- Purpose: the outer ring of a motor's rotor. It carries the magnets and closes their magnetic circuit.
- Height is measured from the motor's mounting face.
- Fourteen N52-grade arc magnets bond inside it, from 6.5 to 13.5. Outside diameter 30.66, each 1.13 thick and 5.2 wide at the air gap.
- An aluminium cap's spigot, also 30.66, enters from above and fills 13.5 to 15. The cap's flange rests on the ring's top face at 15.
- The air gap to the stator is 0.2. Expect about 1.2 T in it.
- Motor leads pass underneath, up to height 2.8.
- 21,500 rpm, so every gram at the rim counts.
- Damp and dust. 20,000 a year.

Flux from each magnet splits and runs round the ring to its two neighbours, so the wall must carry half a pole: 1.2 T x 5.2 x 7 / 2 = 22 µWb. The ring is 10 high, from 5 to 15. With a 1.4 wall the section is 14 mm² and the steel sees about 1.6 T. A 1.0 wall would need 2.2 T, which mild steel can't carry, and field would leak outside. A thicker wall only adds mass at the rim.

Mild steel S235 is magnetically soft and cheap as tube. The ring is turned and bored in one chucking, so the magnets run true, then painted outside against rust. The 30.7 bore leaves 0.02 a side for adhesive on magnets and spigot.

Strength is no issue: the steel's own spin stress is 7,850 x 36² = 10 MPa, and the magnets add a few more. The top edges have 0.2 chamfers; the inner one leads the spigot in.

CAD program (build123d, mm):

```python
"""Flux ring."""

from build123d import *

UP = (Align.CENTER, Align.CENTER, Align.MIN)
BELL_D, RING_BORE, RING_Z, RING_H, RING_EDGE = 33.5, 30.7, 5, 10, 0.2  # the ring's wall carries the magnets' flux from pole to pole

with BuildPart() as ring:
    with Locations((0, 0, RING_Z)):
        Cylinder(BELL_D / 2, RING_H, align=UP)
        Cylinder(RING_BORE / 2, RING_H, align=UP, mode=Mode.SUBTRACT)
    chamfer(ring.edges().filter_by(GeomType.CIRCLE).group_by(Axis.Z)[-1], RING_EDGE)

result = ring.part
```
